A pallet carrier's cage hangs from each of its two bogies by one upright pin. The pin's top rests on a spherical bearing of 35 mm bore; call that bearing's upper face zero. The cage's steel sleeve, 25 mm bore and about 50 mm outside, runs from 52 to 191 mm below, and the pin must be clamped rigidly in it. The pin carries 9.1 kN down and up to 2 kN sideways at the bearing's centre, 54 mm above the sleeve. A rare hit on the track's end buffers brings 14 kN sideways. The bogie swivels and rocks by 2°. Conductors leave 19 mm above zero. The joint must never work loose. Build 80 a year.

Losing this pin drops the cage, so clamping and locking come first. A 35 mm journal ends in a shoulder on the sleeve's top, and a castle nut on an M20 × 1.5 thread pulls from below. At 200 N m the preload is about 50 kN. In service the side load adds 71 MPa of bending in the 24.9 mm stem. A buffer hit could add 500 MPa. With the preload, that may pass the yield of about 650 MPa, so the pin is replaced after one.

Two cross holes at right angles let the split pin in after at most 30° more turn. That last turn stretches the joint by 0.125 mm and can raise the preload to about 116 kN, or 470 MPa in the 17.7 mm thread relief. So the bar is quenched and tempered 42CrMo4, and the fine pitch keeps the step small. The 50 mm head is only 10 mm high, with flats for a spanner. The pin is turned, then milled and drilled.

The model, in FreeCAD:

```python
"""King pin."""

import FreeCAD as App
import Part
from FreeCAD import Vector

X, Y, Z = Vector(1, 0, 0), Vector(0, 1, 0), Vector(0, 0, 1)
POST = 70
CAGE_TOP = 2850
TOP_BEAM_Z = CAGE_TOP - POST / 2
HANGER_BEAM = (120, 60, 5)
EDGE = 0.5  # lead-in chamfers
RUN_PLAY = 0.05
CROSSHEAD_Z = 2877
CROSSHEAD_FLAT = 30
THRUST = (30, 47, 11)
KING_BEARING = (35, 62, 18)
KING_GAP = 2
BOGIE_H = 50
BOGIE_Z = CROSSHEAD_Z + CROSSHEAD_FLAT + THRUST[2]
SLEEVE_BORE = 25
SLEEVE_FLANGE_T = 8
SLEEVE_Z = TOP_BEAM_Z - HANGER_BEAM[1] / 2 - SLEEVE_FLANGE_T
SLEEVE_L = BOGIE_Z - KING_GAP - SLEEVE_Z
KING_HEAD_Z = BOGIE_Z + BOGIE_H
KING_HEAD, KING_HEAD_T, KING_FLATS, KING_THREAD, KING_THREAD_L, KING_WASHER_T = 50, 10, 41, 20, 36, 3
KING_SHOULDER, KING_NECK = SLEEVE_Z + SLEEVE_L - KING_HEAD_Z, SLEEVE_Z + 3 - KING_HEAD_Z  # from under its head
KING_RELIEF = (17.7, 6)
CASTLE_NUT, SPLIT_PIN_HOLE = (30, 16, 28, 22, 4.5), 4  # DIN 935 M20: across flats, up to the slots, crown, height, slot
SPLIT_PIN_Z = SLEEVE_Z - KING_WASHER_T - (CASTLE_NUT[1] + CASTLE_NUT[3]) / 2


def revolved(profile):
    """The body of revolution about z of the points (radius, z)."""
    points = [Vector(r, 0, z) for r, z in profile]
    face = Part.Face(Part.makePolygon(points + points[:1]))
    return face.revolve(Vector(0, 0, 0), Z, 360)


def flats(body, across, z0, z1):
    """For a spanner, on the two sides that face x."""
    for x in (-across, across / 2):
        body = body.cut(Part.makeBox(across / 2, 2 * across, z1 - z0, Vector(x, -across, z0)))
    return body


KING_TIP, KING_STEM_R, KING_R = KING_NECK - KING_THREAD_L, (SLEEVE_BORE - 2 * RUN_PLAY) / 2, (KING_BEARING[0] - RUN_PLAY) / 2
KING_OUTSIDE = [(KING_THREAD / 2 - 1.5, KING_TIP), (KING_THREAD / 2, KING_TIP + 1.5),
                # the thread relief
                (KING_THREAD / 2, KING_NECK - KING_RELIEF[1]), (KING_RELIEF[0] / 2, KING_NECK - KING_RELIEF[1]),
                (KING_RELIEF[0] / 2, KING_NECK), (KING_STEM_R - EDGE, KING_NECK),
                (KING_STEM_R, KING_NECK + EDGE), (KING_STEM_R, KING_SHOULDER), (KING_R - EDGE, KING_SHOULDER), (KING_R, KING_SHOULDER + EDGE),
                (KING_R, 0), (KING_HEAD / 2, 0), (KING_HEAD / 2, KING_HEAD_T)]


def make_king_pin():
    pin = revolved([(0, KING_TIP), *KING_OUTSIDE, (0, KING_HEAD_T)])
    pin = flats(pin, KING_FLATS, 0, KING_HEAD_T)
    for out in (X, Y):
        start = Z * (SPLIT_PIN_Z - KING_HEAD_Z) - out * KING_THREAD
        pin = pin.cut(Part.makeCylinder(SPLIT_PIN_HOLE / 2, 2 * KING_THREAD, start, out))
    return pin


result = make_king_pin()
Part.show(result)
```
